Below an air cylinder, this piece holds the pivot of a tilting tool. 120 a year.

The rod's axis is x = y = 0; the cylinder's lower face is z = 0.
- **Cylinder:** pilot 22 × 4; four M4 screws at (±15, ±25).
- **Pivot:** along y at x = −41, z = −51, in two bearings 10 × 22 × 6, outer faces 56 apart.
- **Between them:** a yoke 24.6 wide, with a toothed sector of 38 tip radius. Its plate, 54 wide, swings a quarter turn round the fork, from upright on the −x side to level underneath; its inner face stays 16 from the pivot's axis.
- **Roller behind the rod:** 16 diameter, at x = 15, z = −35. Its M5 screw and 8 mm sleeve enter from −y and clamp against the +y side.
- **Two shock absorbers, M12 × 1 × 60:** one along x at y = 20.75, z = −18, nose at x = −57; one upright at x = −1, y = −20.75, nose at z = −67.
- **A hex key** for the front screws of the cylinder's upper flange must pass upward at (−25, ±25), before the absorber along x is fitted; that one blocks the way at y = 25.

The rod pushes with 962 N, the roller takes 350 N, an absorber about 1.1 kN.

Pivot, roller and absorbers must keep their places relative to the rod, so one block holds them all. I mill it from 6061-T6, because it rides at the end of the arm.

The gap is 25 mm, 0.4 more than the yoke. Two cheeks of 16.5 mm make the fork 58 mm wide; an M12 absorber in a cheek leaves 2.25 mm on each side. The gap's roof lies 39.5 mm from the pivot, 1.5 mm clear of the sector's tips. The nose round the pivot has a 15 mm radius, which leaves 4 mm round the bearings.

The bearings press into 7 mm deep seats, joined by an 18 mm hole that leaves each a shoulder. One cheek has an 8 mm hole for the roller's sleeve and the other an M5 thread. The upright absorber needs 53 mm of thread, so its tap drill runs out at the top face. Two 5.5 mm holes pass the key. Powder coating is masked at the seats and the cheeks' inner faces.

CAD program (build123d, mm):

```python
"""Wrist fork. The origin is on the rod's axis, 103 above the cylinder's lower face: the brief's z = 0 is z = -103 here."""

from math import radians, tan
from build123d import *

X, Y, Z = Vector(1, 0, 0), Vector(0, 1, 0), Vector(0, 0, 1)
BASE = (Align.CENTER, Align.CENTER, Align.MIN)
CORNERS = ((1, 1), (-1, 1), (-1, -1), (1, -1))
PITCH = {3: 0.5, 4: 0.7, 5: 0.8, 6: 1, 8: 1.25, 10: 1.5, 12: 1.75}
DRILL_POINT = tan(radians(31))  # height of a 118 degree point over its radius
PRESS = 0.02
BEARING_6900, BEARING_625 = (10, 22, 6, 13.8), (5, 16, 5, 8.5)
SWITCH_D = 12
ARM_PORT = 25
CYLINDER_L = 93
WRIST_TIE = (15, 25)
GLAND_T = 10
GLAND_PILOT = (22, 4)
ROD_D = 14
FLIP_MODULE = 2
FLIP_TEETH = 36
FLIP_R = FLIP_MODULE * FLIP_TEETH / 2
PIVOT = Vector(-(FLIP_R + ROD_D / 2 - FLIP_MODULE), 0, -154)
CASE_TOP = -CYLINDER_L - GLAND_T
FORK_L, FORK_W, FORK_GAP, FORK_ROOF, FORK_R, FORK_HOLE, ROLLER_Z = 44, 58, 25, 39.5, 15, 18, -138
FORK_SOLE, FORK_HEEL, KEY_HOLE_D = (-13, -160), 10, 5.5  # where the flat underside begins; for the key of the flange's front screws
PIVOT_SEAT = BEARING_6900[1] - PRESS / 2
ROLLER_X = ROD_D / 2 + BEARING_625[1] / 2 + 0.03
SLEEVE_SEAT = 8
DAMPER_L = 60
DAMPER_ARMS = (33, 40)
YOKE_FACE = 23
YOKE_PLATE = (7, 54, 92)


def square(half_x, half_y, z=0):
    return [(i * half_x, j * half_y, z) for i, j in CORNERS]


def block(xs, ys, zs, mode=Mode.ADD):
    with Locations((min(xs), min(ys), min(zs))):
        Box(*(max(span) - min(span) for span in (xs, ys, zs)), align=Align.MIN, mode=mode)


def both(width):
    return -width / 2, width / 2


def boss(points, way, d, length, mode=Mode.ADD):
    with Locations(*[Plane(Vector(point), z_dir=way) for point in points]):
        Cylinder(d / 2, length, align=BASE, mode=mode)


def bore(points, way, d, depth):
    boss(points, way, d, depth, Mode.SUBTRACT)


def cone_cut(points, way, d, height, tip=0):
    with Locations(*[Plane(Vector(point), z_dir=way) for point in points]):
        Cone(d / 2, tip / 2, height, align=BASE, mode=Mode.SUBTRACT)


def drilled(points, way, d, depth):
    """Blind holes that end in the drill's point."""
    bore(points, way, d, depth)
    cone_cut([Vector(point) + way * depth for point in points], way, d, d / 2 * DRILL_POINT)


def tapped(points, way, size, depth):
    """Blind threads; the tap drill goes two pitches further."""
    drilled(points, way, round(size - PITCH[size], 1), depth + 2 * PITCH[size])
    bore(points, way, size, depth)


def fine_tapped(points, way, depth):
    """Blind threads M12 x 1."""
    drilled(points, way, 11, depth + 2)
    bore(points, way, 12, depth)


def lead_in(points, way, d, size=0.5):
    cone_cut(points, way, d + 2 * size, size + 0.2, d - 0.4)


DAMPER_Y, YOKE_BACK = (FORK_W + FORK_GAP) / 4, YOKE_FACE - YOKE_PLATE[0]
DAMPER_NOSES = [(PIVOT + Vector(-YOKE_BACK, DAMPER_Y, DAMPER_ARMS[0]), X), (PIVOT + Vector(DAMPER_ARMS[1], -DAMPER_Y, -YOKE_BACK), Z)]  # and the way into the fork
DAMPER_SEATS = [Vector(-FORK_L / 2, DAMPER_Y, PIVOT.Z + DAMPER_ARMS[0]), Vector(PIVOT.X + DAMPER_ARMS[1], -DAMPER_Y, FORK_SOLE[1])]

half, floor, sole = FORK_L / 2, PIVOT.Z + FORK_ROOF, FORK_SOLE[1]
throat = (-half, PIVOT.Z + FORK_R)
with BuildPart() as fork:
    with BuildSketch(Plane.XZ) as side_view:
        with BuildLine():
            nose = CenterArc((PIVOT.X, PIVOT.Z), FORK_R, 90, 200)
            Polyline(nose @ 1, FORK_SOLE, (half - FORK_HEEL, sole), (half, sole + FORK_HEEL), (half, CASE_TOP), (-half, CASE_TOP), throat, nose @ 0)
        make_face()
        fillet([side_view.vertices().sort_by_distance((*corner, 0))[0] for corner in (throat, FORK_SOLE)], 7.5)
    extrude(amount=FORK_W / 2, both=True)
    block((PIVOT.X - FORK_R, half), both(FORK_GAP), (PIVOT.Z - FORK_R, floor), Mode.SUBTRACT)
    bore([(0, 0, CASE_TOP)], -Z, GLAND_PILOT[0], CASE_TOP - floor)
    lead_in([(0, 0, CASE_TOP)], -Z, GLAND_PILOT[0])
    tapped(square(*WRIST_TIE, CASE_TOP), -Z, 4, 8)
    bore([(-ARM_PORT, side * ARM_PORT, PIVOT.Z - FORK_R) for side in (-1, 1)], Z, KEY_HOLE_D, 3 * FORK_R)
    for (tip, way), seat in zip(DAMPER_NOSES, DAMPER_SEATS):
        fine_tapped([seat], way, DAMPER_L - (seat - tip).length + 3)
    bore([DAMPER_SEATS[1]], Z, SWITCH_D - 1, CASE_TOP - sole)  # the upright one's tap drill runs out under the gland
    bore([PIVOT - Y * FORK_W / 2], Y, FORK_HOLE, FORK_W)
    for side, d in ((-1, SLEEVE_SEAT), (1, 5)):  # the roller's sleeve passes one cheek, and its screw is tapped into the other
        bore([PIVOT + Y * side * FORK_W / 2], -side * Y, PIVOT_SEAT, BEARING_6900[2] + 1)
        lead_in([PIVOT + Y * side * FORK_W / 2], -side * Y, PIVOT_SEAT)
        bore([(ROLLER_X, side * FORK_W / 2, ROLLER_Z)], -side * Y, d, FORK_W / 2)
    lead_in([(ROLLER_X, -FORK_W / 2, ROLLER_Z)], Y, SLEEVE_SEAT)

result = fork.part
```
